Each arm of a coin-throwing toy carries one end of the coin tray and swings it through 68° about a shoulder pivot. Counted forward from that pivot, a moulded lever on the inner face takes 2.3 mm screws at 13.5 and 19.5, the tray has two tabs 7 wide and 2.5 thick centred at 63.25 and 76.75 with a screw at 70, and the tray's front edge is at 84; a 1.6 mm lead has to get from the body behind the pivot to the tray's rear edge at 56 without being worn by the swing. A child may lift one end of the tray with 20 N at its front edge, nearly all of which reaches one arm, and left and right together make 40,000 a year.

Little weight and a flat shape suggest plywood, laser-cut, 2.5 thick, with the same piece on both sides. It is 94.5 x 12 with 3 mm corners: up to the tray's front edge, and 10.5 behind the pivot.

The tail is there for the lead. It passes a 2.4 hole 7.5 behind the pivot, where a 68° swing moves it only 9 mm, runs along the outside and comes back in at 55, just behind the tray. The tray's tabs enter slots with 0.2 of play, with a screw hole between.

Bending is worst at the front lever hole: 20 × 64.5 / 59.5 mm³ = 22 MPa, which plywood should stand. The screws are the weak spot. At 13.5 and 19.5 they would be only 6 apart, and the front one would see 20 × 70.5 / 6 = 235 N, or 41 MPa on the hole's edge. I'd expect that hole to bruise under a full push at one end. So the arm's rear lever hole is 7.5 in front of the pivot, and I ask the levers' designer to move the one in each lever from 13.5 to 7.5 too; the arm fits only levers with that hole. Each lever has a pocket 3 wide there, which must be filled, or the screw bites in only 1.8 of the lever's 5.5. With the screws 12 apart the front one sees 20 × 76.5 / 12 = 128 N, or 22 MPa on the hole's edge.

CAD program (FreeCAD, mm):

```python
"""Arm; the pivot is at the origin, and the tray lies toward -x."""

import FreeCAD as App
import Part
from FreeCAD import Vector

CLEAR_D = 2.4
T = 2.5
PLAY = 0.2
CORNER_R = 3
ARM_W = 12
ARM_FRONT = 84
ARM_TAIL = 10.5
WIRE_HOLES, WIRE_HOLE_D = (-55, 7.5), 2.4
LEVER_HOLES = (-7.5, -19.5)  # far enough apart to spare the front one's edge
TRAY_R = 70
TRAY_TABS = [(-6.75, 7), (6.75, 7)]


def slots(places, screws):
    """Slots for a row of tabs and the screw holes between them, along the x axis."""
    row = []
    for middle, length in places:
        corner = Vector(middle - (length + PLAY) / 2, -(T + PLAY) / 2, 0)
        row.append(Part.makeBox(length + PLAY, T + PLAY, T, corner))
    for x in screws:
        row.append(Part.makeCylinder(CLEAR_D / 2, T, Vector(x, 0, 0)))
    return Part.makeCompound(row)


arm = Part.makeBox(ARM_FRONT + ARM_TAIL, ARM_W, T, Vector(-ARM_FRONT, -ARM_W / 2, 0))
arm = arm.makeFillet(CORNER_R, [e for e in arm.Edges if e.BoundBox.ZLength > T / 2])

arm = arm.cut(slots(TRAY_TABS, [0]).translated(Vector(-TRAY_R, 0, 0)))
for x in LEVER_HOLES:
    arm = arm.cut(Part.makeCylinder(CLEAR_D / 2, T, Vector(x, 0, 0)))
for x in WIRE_HOLES:
    arm = arm.cut(Part.makeCylinder(WIRE_HOLE_D / 2, T, Vector(x, 0, 0)))

result = arm
Part.show(result)
```
